Each rear wheel of a garden cart needs something to keep it from sliding inward along its axle. There are two per cart, so 60,000 a year. The axle is a 19 mm bar that doesn't turn. Measured from the cart's middle, the last fixed face on it is at 184 mm, and the wheel's inner bearing face belongs at 223 mm.

Only the bearing's inner ring may be touched. It reaches from the bar out to 25 mm diameter; the seal and the turning ring lie outside that. End play is already allowed for at the nut. In a skid the wheel pushes inward with about 1,000 N. Expect water and mud.

A length of tube with chamfered ends is enough: 25 mm outside, 2.5 mm wall, 39 mm long. The outside equals that of the bearing's inner ring. The 20 mm bore slips over the 19 mm bar by hand, even with some dirt or plating on it.

That slack also lets the tube hang 0.5 mm off centre, where a square-cut end would reach 0.5 mm past the inner ring and rub on the seal. So both ends have a 1 mm x 45° chamfer on the outside. The end face is then 23 mm across, and even off centre it stays about 0.5 mm inside the ring's edge.

The load hardly matters: 1,000 N on 177 mm² is under 6 MPa, and on the 101 mm² of a chamfered end about 10 MPa, so S235 will do. It is sawn from precision tube, chamfered, and tumbled to take off the burrs, which would otherwise hold the end off the bearing. Then it is zinc plated, since paint would chip at the ends.

The part in OpenSCAD (millimetres):

```openscad
// Spacer. It lies along z, from the fixed face on the axle (z = 0) out to the bearing.

$fn = 96;

WHEEL_Y = 248;
LINK_T = 4;
ARCH_Y = 180;
BEARING_FLANGE_T = 1.5;
HUB_L = 47;
HUB_HALF = HUB_L / 2 + BEARING_FLANGE_T;
COLLAR_D = 25;
END_CHAMFER = 1;  // keeps the end off the bearing's seal when the tube hangs off centre
SPACER_WALL = 2.5;
SPACER_L = WHEEL_Y - HUB_HALF - ARCH_Y - LINK_T;  // the whole gap from the fixed face to the bearing; the play is at the nut

module spacer(d, wall, length) {
    rotate_extrude()
        polygon([
            [d / 2 - wall, 0],
            [d / 2 - END_CHAMFER, 0],
            [d / 2, END_CHAMFER],
            [d / 2, length - END_CHAMFER],
            [d / 2 - END_CHAMFER, length],
            [d / 2 - wall, length]
        ]);
}

spacer(d = COLLAR_D, wall = SPACER_WALL, length = SPACER_L);
```
